This shaft carries the main rotor of a 30 kg unmanned helicopter and turns it at 1,400 rpm. Heights are from its lower end.

- Gear hub: 15 mm bore, driven by a 5 mm dowel pin across the shaft at 7 mm.
- Two 6002 ball bearings (15 mm bore), at 38 to 47 mm and 221 to 230 mm. They are a push fit.
- Collar: 15 mm bore, at 230 to 240 mm, on top of the upper bearing. Two M4 set screws hold it on the plain shaft.
- A swashplate's polymer bearing, 15.06 mm bore, slides between 258 and 282 mm.
- Rotor hub: 15 mm blind bore, whose floor is at 359 mm. An M5 screw crosses it at 347 mm, at right angles to the dowel.
- Torque: 36 N·m steady. The clutch can pass 66 N·m at most.
- Lift: 300 N in hover.

We need 40 a year.

Every neighbour has a 15 mm bore, and between them they want a push fit, a running surface and strength in torsion. Hardened and ground 15 mm shafting gives all three as bought, so the mast is a plain length of it, 359 mm long, with no turned steps and no grinding of our own.

The bearings and hubs are located by a collar, a pin and a screw, which keeps shoulders off the shaft. Only two holes are added: 5 mm for the dowel at 7 mm, and 5.1 mm for the M5 screw at 347 mm, at right angles to the first.

The weakest section is at the holes. With 66 N·m and about 475 mm³ of torsional modulus left there, the nominal stress is 140 MPa. The hole edges raise that locally, but the clutch's limit is a rare event, and the steady torque gives about half as much.

The model, in CadQuery:

```python
"""Mast."""

import cadquery as cq

MAST_D, MAST_Z, MAST_PIN_Z = 15, (236, 595), 243
HUB_Z = 608
HUB_BOLT_Z = -25

mast = (
    cq.Workplane("XY")
    .circle(MAST_D / 2)
    .extrude(MAST_Z[1] - MAST_Z[0])
)
pin_hole = (
    cq.Workplane("XZ", origin=(0, 0, MAST_PIN_Z - MAST_Z[0]))
    .circle(5 / 2)
    .extrude(MAST_D, both=True)
)
bolt_hole = (
    cq.Workplane("YZ", origin=(0, 0, HUB_Z + HUB_BOLT_Z - MAST_Z[0]))
    .circle(5.1 / 2)
    .extrude(MAST_D, both=True)
)

result = mast.cut(pin_hole).cut(bolt_hole)
```
